After a circuit breaker trips, pressing its handle down must push a steel lever, the cradle, back under its latch. A cross pin in the handle's fork does the pushing.
- Datum: the fork's middle plane.
- The fork's legs are 1.5 mm thick, with outer faces 14.3 mm from the datum. Their holes, and the cradle's ramp, will be cut to suit the pin.
- The cradle is 2 mm thick and runs in the middle plane. The pin slides about 11 mm along its ramp.
- The hand may press with 120 N, 67.6 mm from the fork's pivot. The pin's push on the ramp acts 26.5 mm from that pivot.
- Frame plates stand just outside the legs. At the end of the stroke their edges come within 3.5 mm of the pin's axis.
- Must stay tight in the fork for the breaker's life.
- 100,000 a year.

A hard push on the handle reaches the cradle as 120 x 67.6 / 26.5 = 306 N, in the middle of a pin held 27 mm apart. That bending sets the diameter. At 4 mm the stress is 306 x 27.1 / 4 / 6.28 = 330 MPa; at 3 mm it would be about 780 MPa, too much for bolt steel that isn't hardened.

The pin keeps its full 4 mm from end to end. The fork is bent from one piece and holds its own width, so the pin needs no shoulders to space the legs.

One head is formed cold. The plain tail goes through both legs and is riveted over outside, which holds the pin tight without a clip or thread. 23MnB4 is made for such heading, and it is zinc plated.

The heads are 5.6 mm across and 0.5 mm high. They reach past the frame plates' inner faces, but pass over the plates' edges with more than 0.6 mm to spare.

The part in OpenSCAD (millimetres):

```openscad
// Reset pin.

$fn = 96;

FORK_T = 1.5;
PIN_D = 4;
HEAD_H = 0.5;
FORK_X = 12.8;

// Half the section of a low head that starts at this height, or of the length that gives it.
function riveted_end(d, at, staked = true) =
    staked
        ? [[d / 2, at], [0.7 * d, at], [0.7 * d, at + HEAD_H], [0, at + HEAD_H]]
        : [[d / 2, at + 2 * HEAD_H], [0, at + 2 * HEAD_H]];

function both_ends(lower, upper) = concat(
    [for (i = [len(lower) - 1 : -1 : 0]) [lower[i][0], -lower[i][1]]],
    upper
);

function reset_profile(staked = true) = both_ends(
    riveted_end(PIN_D, FORK_X + FORK_T),
    riveted_end(PIN_D, FORK_X + FORK_T, staked)
);

staked = true;

rotate_extrude()
    polygon(reset_profile(staked));
```
